Installers need the wiring colours in view while they lay a cable's wires into a network jack. The code goes on the floor of the jack's cable channel, which is flat, 5.9 mm wide between its walls and 13.8 mm long, with corners of 0.4 mm radius along both walls. Twisted pairs are pushed in over it and rub along it, and they need the channel's height. It stays in place from -10 to 60 °C. We use 1,000,000 a year. Please design the label's blank; the print comes separately.

A thin, tough film suits a surface that wires rub over, so the blank is 0.1 mm PET with adhesive, die cut from a roll. It takes almost nothing from the channel's height.

The corner radii leave 5.1 mm of flat floor. The label is 4.5 mm wide, which leaves 0.3 mm of flat floor on each side for errors in cutting and placing. A label as wide as the flat has no such play: an edge only 0.3 mm out stands 0.14 mm up the radius, more than the film's own thickness, where the pairs can catch and peel it. The label must still be placed squarely, since turned by 3° it reaches the radii. At 12.8 mm long it stops 0.5 mm short of each end of the channel. The corners are rounded to 0.6 mm, so that no sharp point lifts when the pairs slide over it.

The part in OpenSCAD (millimetres):

```openscad
// Label.

$fn = 96;

label_w = 4.5;  // 0.3 of flat floor stays free on each side
label_l = 12.8;
label_t = 0.1;
label_r = 0.6;

linear_extrude(height = label_t)
    offset(r = label_r)
        square([label_w - 2 * label_r, label_l - 2 * label_r], center = true);
```
